The tail of a survey drone comes off for transport. This part is the fixed half of that joint, on a carbon tube that stands out of the pod.

Datum: the joint's face on the tube's axis; distances run forward, in mm.

- Tube: 25 ±0.1 outside, ends at 20. It has 3.4 holes, one pair upright at 34 and one pair across at 25, with tapped metal behind them.
- Pod: ends at 51, with a diameter of 28.
- Mating half: a nose 19.95 in diameter and 14 long enters the face. A 2 mm pin, 12.2 below the axis, stands 4 out and sets the tail upright.
- A ring nut, M32 x 1, reaches 9 forward and draws the halves together.
- A round electrical connector, 14.9 in diameter, sits on the axis from 14.2 to 24.2. Its key, 1.9 wide and 0.8 high, points to the drone's left.

The tailplane's 25 N acts 0.6 m behind the face: 15 N m in any direction. Rain. 50 a year.

Nearly every surface here is round and shares one axis, so I turn it from 6061-T6 bar. The keyway and cross holes follow, and anodising protects it beside the carbon.

- The front sleeve is 28 mm outside, in line with the pod, and 25.2 mm inside. Any tube within tolerance enters, and epoxy fills the rest. Four M3 screws back the bond.
- The sleeve's wall is 1.4 mm. At the upright screw holes its section modulus is about 620 mm³, so 15 N m gives 24 MPa. The alloy yields at about 275.
- The rear bore is 20 mm and 14.5 mm deep. The nose is 14 mm long, so the faces meet before it bottoms.
- A 2.1 mm hole, 5 mm deep, takes the pin.
- The M32 x 1 thread is 10 mm long, 1 mm more than the nut's reach.
- The web between the two bores has a 15 mm hole with a keyway, which holds the connector.

The model, in build123d:

```python
"""Tail socket. z runs aft from the joint's face, y down and x to the drone's left.

Names with _Y hold places along the drone, measured aft from the wing's root leading edge.
"""

import math
from build123d import *

CUT = Mode.SUBTRACT
POD_END_Y = 468
TUBE_D = 25
KEY_WIDTH, KEY_HIGH = 2, 0.9  # the keyway that clocks each round connector in its seat
STUB_Y = (356, 499)
SLEEVE_D = 28
TAIL_JOINT_Y = 519
SLEEVE_BORE = TUBE_D + 0.2
COLLAR_THREAD = 32
PILOT_D, PILOT_LENGTH, TAIL_BORE, KEY_R = 20, 14, 15, 12.2
SOCKET_SCREWS_Y = (485, 494)


def block(x0, x1, y0, y1, z0, z1):
    return Solid.make_box(x1 - x0, y1 - y0, z1 - z0, Plane((x0, y0, z0)))


def rod(a, b, d):
    a, b = Vector(a), Vector(b)
    return Solid.make_cylinder(d / 2, (b - a).length, Plane(a, z_dir=b - a))


def post(x, y, z0, z1, d):
    return rod((x, y, z0), (x, y, z1), d)


def polar(radius, degrees):
    return radius * math.cos(math.radians(degrees)), radius * math.sin(math.radians(degrees))


def turned(profile):
    """A solid of revolution about z, from (radius, z) corners."""
    with BuildPart() as body:
        with BuildSketch(Plane.XZ):
            with BuildLine():
                Polyline(*profile, close=True)
            make_face()
        revolve(axis=Axis.Z)
    return body.part


def keyed_seat(d, z0, z1):
    """The hole for a round connector, with its keyway toward +x."""
    return post(0, 0, z0, z1, d).fuse(block(0, d / 2 + KEY_HIGH, -KEY_WIDTH / 2, KEY_WIDTH / 2, z0, z1))


SOCKET_FROM, SOCKET_STOP = POD_END_Y + 0.2 - TAIL_JOINT_Y, STUB_Y[1] - TAIL_JOINT_Y
THREAD_FROM = -10
KEY_HOLE = (2.1, 5)


def cross_holes(places, d, start=TAIL_JOINT_Y):
    """(along, turn, diameter) of the four screw holes at one end of the tail joint."""
    return [(y - start, turn + half, d) for y, turn in zip(places, (90, 0)) for half in (0, 180)]


bore, sleeve, thread, pilot, way = SLEEVE_BORE / 2, SLEEVE_D / 2, COLLAR_THREAD / 2, PILOT_D / 2, TAIL_BORE / 2
with BuildPart() as socket:
    add(turned([(bore + 0.3, SOCKET_FROM), (sleeve, SOCKET_FROM), (sleeve, THREAD_FROM), (thread - 0.7, THREAD_FROM), (thread, THREAD_FROM + 0.7), (thread, -0.7), (thread - 0.7, 0),
                (pilot + 0.4, 0), (pilot, -0.4), (pilot, -PILOT_LENGTH - 0.5), (way, -PILOT_LENGTH - 0.5), (way, SOCKET_STOP), (bore, SOCKET_STOP), (bore, SOCKET_FROM + 0.3)]))
    add([rod((0, 0, z), (*polar(SLEEVE_D, turn), z), d) for z, turn, d in cross_holes(SOCKET_SCREWS_Y, 3.4)], mode=CUT)
    add([post(0, KEY_R, -KEY_HOLE[1], 1, KEY_HOLE[0]), keyed_seat(TAIL_BORE, SOCKET_STOP - 1, 0)], mode=CUT)

result = socket.part
```
